Two chains lift a stacker's carriage, each over a wheel on the ram's crosshead. Design the wheel; 80 a year.

- Chain 12B-1: pitch 19.05, rollers 12.07 mm across, 11.68 between the inner plates, plates 16.13 high at the pins and 12 at their waist, 22.7 over the pins.
- The pins must run at a 40 mm radius, so that both strands hang plumb over their anchors.
- Each strand pulls 5.5 kN; the chain turns half round the wheel.
- The wheel turns on two bought bearings, 25 × 52 × 15, on a fixed axle. The space between the axle's collar and its circlip is 33 mm.
- A wall stands 63 mm behind the axis, and a bar passes 63 mm ahead.
- Slow, frequent turning, indoors.

The chain should rest on its rollers, not on its plates. So a rib runs round the middle: 11 mm wide, to pass between the inner plates, and 67.9 mm across, which puts the pins at 33.95 + 6.03 = 40 mm. Beside it the tread drops to 62.8 mm, and the plates clear it by about 0.5 mm.

Each chain roller presses with 5.5 × 19.05 / 40 = 2.6 kN on a line 11 mm long. The contact pressure is about 1,300 MPa, so the wheel is turned from 42CrMo4 and hardened.

The rib also guides the chain, with 0.34 mm of play to each side. The 76 mm flanges stand 25 mm apart, 1.15 mm clear of the pins' ends, and catch the chain if it goes slack and lifts off the rib.

Two seats, 15 mm deep, take the bearings, with a 3 mm shoulder between them. The outer rings turn under a load that stands still, so the seats are ground 0.02 mm under 52 to grip them. Together this fills the 33 mm.

The model, in OpenSCAD:

```openscad
// Sheave.

$fn = 192;

BEARING = [25, 52, 15, 33.6];  // 6205: bore, outside, width, inner ring
LEAD_IN = 0.5;
SEAT_GRIP = 0.02;  // the N7 seat of a turning outer ring lies so much under size
SHEAVE_W = 33;
SHEAVE_D = 76;
SHEAVE_FLANGE = 4;
// the chain's rollers ride on the rib and its plates run clear
SHEAVE_TREAD = 62.8;
SHEAVE_RIB = 67.9;
SHEAVE_RIB_W = 11;

// An outline that is symmetric about y = 0, from the corners of one half.
module mirrored(corners) {
    polygon(concat(
        corners,
        [for (i = [len(corners) - 1 : -1 : 0]) [corners[i][0], -corners[i][1]]]
    ));
}

bore = BEARING[1] - SEAT_GRIP;
width = BEARING[2];
w = SHEAVE_W / 2;

half = [
    [bore / 2 - 3, w - width],
    [bore / 2, w - width],
    [bore / 2, w - LEAD_IN],
    [bore / 2 + LEAD_IN, w],
    [SHEAVE_D / 2 - 1, w],
    [SHEAVE_D / 2, w - 1],
    [SHEAVE_D / 2, w - SHEAVE_FLANGE],
    [SHEAVE_TREAD / 2, w - SHEAVE_FLANGE],
    [SHEAVE_TREAD / 2, SHEAVE_RIB_W / 2],
    [SHEAVE_RIB / 2, SHEAVE_RIB_W / 2]
];

rotate_extrude() mirrored(half);
```
